- Purpose: a place on a robot's turret where the line builder ties up the plugs of added leads.
- Coordinates: X forward and Z up from the turret's origin, Y to the left.
- It sits on two cast bosses with M8 threads at (X 55, Z 620) and (X -105, Z 620). Their faces are at Y 16; the casting round them lies at Y 14 or deeper.
- Cable ties 4.8 mm wide hold the plugs at (-150, 680), (-95, 690), (-35, 680) and (45, 680). Each plug with its lead weighs under 1 kg. Behind the first point the casting lies at Y 14; behind the other three it has a deep pocket.
- The arm swings about (330, 690). Its hub has a radius of 212 mm and starts at Y 20; a stop on it sweeps out to 252 mm from Y 24. With the arm fully back, its body passes in front of (45, 680), from about Y 60, and from about Y 50 at the edge of the stop's sweep.
- Dusty hall; 300 a year.

All six points lie in one plane, so the bracket is a flat plate with no bend: 3 mm S235, laser-cut and powder coated.

It rests on the bosses at Y 16 and ends at Y 19. That leaves 5 mm to the arm's sweeping stop. Its right edge ends at X 110, outside the hub's radius.

The plugs stand out further than the plate. The tie point at (45, 680) is 285 mm from the arm's axis, 33 mm outside the stop's sweep, and the arm's body passes about 40 mm in front of the plate there, but only about 31 mm at the edge of that sweep, which a wide plug nearly reaches. So a plug at this point is tied upright and may be 25 mm thick at most; thicker ones go on the left tab.

A bar 275 mm long ties the two 9 mm screw holes together. Two tabs rise from it to the tie points, one 80 mm wide and one 100. The 40 mm gap between them lets leads pass.

Three tie holes are 6 mm, for the 4.8 mm ties, with at least 7 mm of metal to every edge. The point at (-150, 680) has the casting 2 mm behind it: a tie, under 1.5 mm thick, lies flat there, but can't be turned in through a 6 mm hole from the front, and the line builder finds the plate already screwed on. So this point has a slot, 6 mm wide and 30 mm long, from X -153 to X -123. Over that length a tie sinks the 5 mm through plate and gap at a slant of about 10 degrees, slides on behind the 12 mm of metal beside the slot, and comes out past the plate's edge at X -165. Four plugs weigh under 40 N together, which is little for a 3 mm plate on two M8 screws, so stiffness in handling sets the thickness.

The part in CadQuery (millimetres):

```python
"""Plug bracket, drawn flat: x is the turret's X, and y its Z. The face at z = 0 is the one at Y 19, and that at z = 3 rests on the bosses."""

import cadquery as cq

CLEAR = {3: 3.4, 4: 4.5, 5: 5.5, 6: 6.6, 8: 9, 10: 11, 12: 13.5, 16: 17.5, 20: 22}

t = 3
corners = ((-165, 590, 4), (110, 590, 4), (110, 655, 4), (55, 655, 0), (55, 690, 4), (-45, 690, 4), (-45, 662, 0), (-85, 662, 0), (-85, 700, 4), (-165, 700, 20))  # (x, y, radius)

PLUG_BRACKET_SCREWS = [(55, 620), (-105, 620)]
# long, so that a tie slides in flat: the casting lies 2 mm behind it
TIE_SLOT = cq.Workplane("XY").center(-138, 680).rect(30, 6).extrude(t).edges("|Z").fillet(2)

plate = cq.Workplane("XY").polyline([(x, y) for x, y, r in corners]).close().extrude(t)
for x, y, r in corners:
    if r:
        plate = plate.edges(cq.selectors.NearestToPointSelector((x, y, t / 2))).fillet(r)

result = (
    plate
    .pushPoints(PLUG_BRACKET_SCREWS).circle(CLEAR[8] / 2).cutBlind(t)
    .pushPoints([(-35, 680), (45, 680), (-95, 690)]).circle(6 / 2).cutBlind(t)
    .cut(TIE_SLOT)
)
```
